Twelve greased lines run up a 30 mm bore tube in the turning base joint of a robot arm, and this piece must grip them in the tube's top end, so that the joint's 170° of twist to either side stays in the loose length below. Measured from the tube's axis, five lines lie at y = -1.4 mm and five at y = 3.4, each row at x = -9.2, -4.4, 0, 4.4 and 9.2, with two more at y = -7.5, x = ±2.6. All are 4 mm thick except those at (-9.2, -1.4) and (2.6, -7.5), which are 5 mm; the lines are already threaded when the piece goes on, and 300 are needed a year.

The piece has to hold soft cables without cutting them and stay put in a smooth tube, so it is rubber, and nitrile because the lines are greased. It is a flat shape, which a laser cuts from 5 mm sheet without a mould.

Each hole is 0.4 mm smaller than its line: 3.6 mm for the 4 mm lines and 4.6 for the 5 mm ones. The outside is 30.4 mm, so the tube squeezes the disc and the disc squeezes the lines.

Neighbouring holes in a row would leave webs of only 0.7 to 1.2 mm. A 2 mm slot joins each row instead. One knife cut from the rim then opens a whole row, and the threaded lines are laid in from the side. About 3.6 mm of rubber remains outside the outermost holes.

The model, in FreeCAD:

```python
"""J1 cable bush."""

import math

import FreeCAD as App
import Part
from FreeCAD import Vector

R1 = dict(od=147, flange=11, pcd=132, screw=5, body=115, depth=32.5, out=25, out_d=97, out_pcd=72, bore=36, shaft=44, tail=39.5, in_d=54, in_pcd=45, in_screw=4, post_pcd=102, posts=(60, 120, 240, 300), post_screw=5)
J1_TUBE_FLANGE = (56, 3)


def cable_tube(unit, wall, flange, below, above):
    """Lines the spinning bore of a hollow reducer; its flange is trapped on the output."""
    d, (flange_d, flange_t) = unit["bore"] - (2 if unit is R1 else 1), flange
    return [(d - 2 * wall, -below), (d, -below), (d, 0), (flange_d, 0), (flange_d, flange_t), (d, flange_t), (d, above), (d - 2 * wall, above)]


J1_TUBE = cable_tube(R1, 2, J1_TUBE_FLANGE, 83, 15)
BUSH_T, BUSH_NIP = 5, 0.4  # the nip is on the diameter
ROW = 2.4
COLUMNS = {3: -9.2, "tool": -4.4, 5: 0, 6: 4.4, 4: 9.2}
ROWS = (ROW, -ROW)  # power and air, then signals


def cable_d(axis, b):
    return 5 if axis in (1, 2, 3) and b > 0 else 4


def in_j1(axis, b):
    """Where a cable passes the first axis's bore."""
    return (1.1 * b, -7.5) if axis == 2 else (COLUMNS[axis], 1 - b)


def row_outline(row, slot):
    """The holes of a row and the slot that joins them, as one closed wire."""
    h = slot / 2
    holes = []
    for (x, y), size in sorted(row):
        r = (size - BUSH_NIP) / 2
        holes.append((x, y, r, math.sqrt(r**2 - h**2)))

    # counterclockwise from the leftmost hole
    x, y, r, dx = holes[0]
    arcs = [(Vector(x + dx, y + h, 0), Vector(x - r, y, 0), Vector(x + dx, y - h, 0))]
    for x, y, r, dx in holes[1:-1]:
        arcs.append((Vector(x - dx, y - h, 0), Vector(x, y - r, 0), Vector(x + dx, y - h, 0)))
    x, y, r, dx = holes[-1]
    arcs.append((Vector(x - dx, y - h, 0), Vector(x + r, y, 0), Vector(x - dx, y + h, 0)))
    for x, y, r, dx in reversed(holes[1:-1]):
        arcs.append((Vector(x + dx, y + h, 0), Vector(x, y + r, 0), Vector(x - dx, y + h, 0)))

    edges = []
    for arc, following in zip(arcs, arcs[1:] + arcs[:1]):
        edges.append(Part.Arc(*arc).toShape())
        edges.append(Part.LineSegment(arc[2], following[0]).toShape())
    return Part.Wire(edges)


def cable_bush(d, rows):
    """A rubber bush with an undersize hole for each (place, diameter) cable; a slot joins those of a row. Its knife slit isn't drawn."""
    bush = Part.makeCylinder(d / 2, BUSH_T)
    for row in rows:
        bush = bush.cut(Part.Face(row_outline(row, 2)).extrude(Vector(0, 0, BUSH_T)))
    return bush


rows = [[(axis, b) for axis in COLUMNS] for b in ROWS] + [[(2, b) for b in ROWS]]

result = cable_bush(J1_TUBE[0][0] + BUSH_NIP, [[(in_j1(*line), cable_d(*line)) for line in row] for row in rows])
Part.show(result)
```
